An encoder's lead runs down a groove in the back of a stage, which is then bolted flat against a column. This part holds the lead where it leaves the encoder. Datum: the middle of its pocket in the stage's back.

- Pocket: 16 mm long, 6 mm wide, with fully round ends, 2.35 mm deep below the back face.
- Threads: M2, 5 mm either side of the datum along the pocket.
- Lead: 4 mm in diameter, crossing the pocket at the datum. Its groove is 3.9 mm deep from the pocket's floor, with a 0.3 mm bead across the bottom.
- Column: lies on the back face, so nothing may stand out of the pocket, screw heads included.
- 300 a year.
- Clean-room air, wiped with isopropanol.

Since the groove already takes the whole lead, a flat strip is enough to close it. Resting on the pocket's floor, it leaves 3.9 mm for a 4 mm lead, and 3.6 mm at the bead, whatever the screw torque.

The strip is laser cut from 2 mm aluminium 6061-T6 sheet and anodised, with no bend and no milling. It is 15.6 × 5.6 mm with round ends, so it drops into the pocket with 0.2 mm all round, and it stays 0.35 mm below the back face.

The two holes, 10 mm apart, are drilled 2.2 mm and countersunk to 4.5 mm, which brings the M2 heads flush. About 0.5 mm of metal remains beside each countersink.

The part in build123d (millimetres):

```python
"""Cable strap."""

from collections import namedtuple
from build123d import *

STRAP_PITCH = 10
STRAP_W = 5.6
STRAP_T = 2
Holes = namedtuple("Holes", "face places d depth tapped bore sink reamed", defaults=(False, None, None, False))
UP = (0, 0, 1)
PITCH = {1.6: 0.35, 2: 0.4, 2.5: 0.45, 3: 0.5, 4: 0.7, 5: 0.8}
RUN_OUT = 2
BOTH = (-1, 1)
REAM_STOCK, REAM_RUN_OUT = 0.2, 0.8
STRAP_HOLES = {"strap screws": Holes(UP, [(s * STRAP_PITCH / 2, 0, STRAP_T) for s in BOTH], 2.2, STRAP_T, sink=4.5)}
MID = Align.CENTER
MAX = Align.MAX
BELOW = (MID, MID, MAX)


def pilot(h):
    """Diameter and depth of the drill that goes before a tap or reamer."""
    if h.tapped:
        return h.d - PITCH[h.d], h.depth + RUN_OUT * PITCH[h.d]
    return round(h.d - REAM_STOCK, 1), h.depth + REAM_RUN_OUT


def drill(table):
    """Cuts a table of holes in the part being built."""
    for h in table.values():
        with Locations(*[Plane(p, z_dir=h.face) for p in h.places]):
            Cylinder(h.d / 2, h.depth, align=BELOW, mode=Mode.SUBTRACT)
            if h.tapped or h.reamed:
                d, depth = pilot(h)
                Cylinder(d / 2, depth, align=BELOW, mode=Mode.SUBTRACT)
            if h.bore:
                Cylinder(h.bore[0] / 2, h.bore[1], align=BELOW, mode=Mode.SUBTRACT)
            if h.sink:
                Cone(0, h.sink / 2, h.sink / 2, align=BELOW, mode=Mode.SUBTRACT)


with BuildPart() as strap:
    with BuildSketch():
        SlotCenterToCenter(STRAP_PITCH, STRAP_W)
    extrude(amount=STRAP_T)
    drill(STRAP_HOLES)

result = strap.part
```
